In a small outrunner motor, the rotor's magnets sit in a steel ring. A cap must carry that ring on the shaft and run true. Datum: the ring's upper face, z = 0, on the motor's axis; mm.
- Ring: bore 12.7, outside 13.5. The cap closes its upper end.
- Twelve magnets, 2.5 wide, evenly spaced inside the ring, upper ends at z = −0.6. They must be spaced while the glue sets.
- Shaft: 1.5 in diameter, passing right through.
- A washer on the upper bearing touches the cap's underside at z = 1.0. The fixed tube round that bearing is 4.8 across and ends at z = 0.8.
- Windings below reach z = −0.1, out to 4.7 radius, and need cooling air.
- A propeller sits on the cap's top at z = 2.7; its boss is 3.7 across.
- Torque up to 10 mN·m in a throttle step, 60,000 rpm.
- The stator is 11 across and reaches z = −0.8. The gap from it to the magnets is 0.2, so runout counts.
- Make 80,000 a year.

Runout against a 0.2 mm gap comes first. The spigot that centres the ring, the recess and the shaft hole are therefore turned in one chucking, in aluminium for low spinning mass.

The spigot is 12.72 mm, 0.02 over the ring's bore. Twelve notches, 2.6 mm wide and 0.5 mm deep, are milled into its end. Each takes the top of one magnet, so no separate spacing jig is needed.

The shaft hole is 1.48 mm and grips over about 1.5 mm. To hold 10 N·mm at a friction of 0.15, the fit needs only 10/(0.15 × π × 1.5² × 1.5/2) = 13 MPa of pressure, which 0.02 mm of interference exceeds.

A cone about 0.7 mm thick joins the rim to a 4 mm hub, whose top supports the propeller. Eight windows leave spokes 0.7 mm wide; they save mass and let air past the windings. The recess clears the windings by more than 0.6 mm, and the spigot's teeth clear the stator by 0.25 mm all round.

CAD program (FreeCAD, mm):

```python
"""Bell cap."""

import math
import FreeCAD as App
import Part
from FreeCAD import Vector

SEAT_Z = 12.4
PROP_Z = 20.4
LEAD_IN = 0.1
POLES = 12
MAGNET_W = 2.5
COMB_H, COMB_GAP = 0.5, MAGNET_W + 0.1  # teeth on the cap's spigot space the magnets
BELL_D = 13.5
RING_Z = 1.9
RING_H = 3.4
SPIGOT_D, SPIGOT_H, CAP_RIM, CAP_HUB_D, CAP_CONE, CAP_BORE = 12.72, 0.6, 0.4, 4, 2.4, 1.48  # the cap's z is from the top of the flux ring
CAP_TOP, CAP_RECESS = PROP_Z - SEAT_Z - RING_Z - RING_H, [(5.75, 0.1), (3.6, 1)]
CAP_COUNTERSINK = 1.9
WINDOWS, WINDOW_R, SPOKE_W, WINDOW_CORNER = 8, (3, 5.6), 0.7, 0.55

Z_AXIS = Vector(0, 0, 1)


def turned(profile):
    """A body of revolution about z from its (radius, z) corners."""
    points = [Vector(r, 0, z) for r, z in profile]
    face = Part.Face(Part.makePolygon(points + points[:1]))
    return face.revolve(Vector(0, 0, 0), Z_AXIS, 360)


def window_prism():
    """One window of the bell cap, centred on +x."""
    inner_r, outer_r = WINDOW_R
    half = math.pi / WINDOWS
    apex = SPOKE_W / 2 / math.sin(half)
    y_in = (inner_r - apex) * math.tan(half)
    # the window's sides run parallel to the spokes' centre lines
    angle = half - math.asin(SPOKE_W / 2 / outer_r)
    x_out, y_out = outer_r * math.cos(angle), outer_r * math.sin(angle)
    a, b = Vector(inner_r, -y_in, 0), Vector(x_out, -y_out, 0)
    c, d = Vector(x_out, y_out, 0), Vector(inner_r, y_in, 0)
    outline = Part.Wire([
        Part.LineSegment(a, b).toShape(),
        Part.Arc(b, Vector(outer_r, 0, 0), c).toShape(),
        Part.LineSegment(c, d).toShape(),
        Part.LineSegment(d, a).toShape(),
    ])
    prism = Part.Face(outline).extrude(Vector(0, 0, CAP_TOP))
    corners = [e for e in prism.Edges if e.BoundBox.ZLength > CAP_TOP / 2]
    return prism.makeFillet(WINDOW_CORNER, corners)


(wide, eaves), (narrow, roof), end, sink = *CAP_RECESS, -SPIGOT_H - COMB_H, (CAP_COUNTERSINK - CAP_BORE) / 2
cap = turned([(CAP_BORE / 2, roof), (narrow, roof), (wide, eaves), (wide, end), (SPIGOT_D / 2 - LEAD_IN, end), (SPIGOT_D / 2, end + LEAD_IN), (SPIGOT_D / 2, 0),
              (BELL_D / 2, 0), (BELL_D / 2, CAP_RIM), (CAP_HUB_D / 2, CAP_CONE), (CAP_HUB_D / 2, CAP_TOP), (CAP_COUNTERSINK / 2, CAP_TOP), (CAP_BORE / 2, CAP_TOP - sink)])

window = window_prism()
cap = cap.cut([window.rotated(Vector(0, 0, 0), Z_AXIS, i * 360 / WINDOWS) for i in range(WINDOWS)])

# a notch for each magnet
notch = Part.makeBox(2, COMB_GAP, COMB_H, Vector(wide - 1, -COMB_GAP / 2, end))
cap = cap.cut([notch.rotated(Vector(0, 0, 0), Z_AXIS, i * 360 / POLES) for i in range(POLES)])

result = cap.removeSplitter()
Part.show(result)
```
